Under the hub of a small drone hangs a tray with the battery, on bent spring wires. This block holds the upper ends of the two front wires.

It sits against the underside of the hub's lower plate. Datum: the plate's centre line, on the line of two M3 screws that come down through the plate 14.7 mm either side and reach 6 mm below it. They also clamp the hub, and the block must hang from them.

The wires are 1.6 mm thick. Their straight ends point aft and enter level, 11 mm either side of the centre line and 3 mm below the plate, with the mouths 15 mm ahead of the datum. Each wire pulls down with 3 N at full thrust.

The battery's top is 24 mm below the plate, and no sharp end may face it. Forty a year; the laser cuts up to 6 mm.

Laser-cut plywood, 6 mm thick and painted, gives a light block that takes both glue and pressed-in nuts.

Each wire end is glued into a drilled socket, 1.7 mm across and 12 deep. The socket lies halfway through the thickness, with 2.15 mm of wood above and below.

The screws are the hazard to the battery. I press a tee nut into each 4.15 mm hole from below, so the screw ends inside it and only a smooth flange faces the pack. There is 8 mm of wood from each screw's middle to the side and rear edges, enough for a 9 mm flange.

That makes the block 45.4 mm wide and 23 mm long. The sockets end just ahead of the nut holes and pass inside them, so the two never meet. Nut holes and sockets are all drilled in a jig.

The model, in build123d:

```python
"""Nose holder.

x runs aft, with the datum, the line of the two screws, at x = -47; z = 0 is the block's lower face, and the plate lies on its top at z = 6.
"""

from build123d import *

NOSE_SCREW = (-47, 14.7)
HOLDER_T = 6
HOLDER_R = 2
TEE_EDGE = 8  # wood round each tee nut, from its middle
NOSE_HOLDER = (-62, NOSE_SCREW[0] + TEE_EDGE)
TEE_HOLE = 4.15
WIRE_Y = 11
WIRE_HOLE = 1.7
WIRE_DEEP = 12


def both_sides(*points):
    return [(x, side * y) for x, y in points for side in (-1, 1)]


NOSE_SCREWS = both_sides(NOSE_SCREW)


def across(x):
    """The plane across the block at x: its own x is y, its own y is z."""
    return Plane.YZ.offset(x)


def holder(front, rear, half_width, screws, mouth, wire_y):
    """A plywood block with two sockets for wire ends, drilled into its face at x = mouth."""
    with BuildPart() as block:
        with BuildSketch():
            with Locations(((front + rear) / 2, 0)):
                RectangleRounded(rear - front, 2 * half_width, HOLDER_R)
            for screw in screws:
                with Locations(screw):
                    Circle(TEE_HOLE / 2, mode=Mode.SUBTRACT)
        extrude(amount=HOLDER_T)
        with BuildSketch(across(mouth)):
            with Locations((-wire_y, HOLDER_T / 2), (wire_y, HOLDER_T / 2)):
                Circle(WIRE_HOLE / 2)
        extrude(amount=WIRE_DEEP, both=True, mode=Mode.SUBTRACT)
    return block.part


result = holder(*NOSE_HOLDER, NOSE_SCREW[1] + TEE_EDGE, NOSE_SCREWS, NOSE_HOLDER[0], WIRE_Y)
```
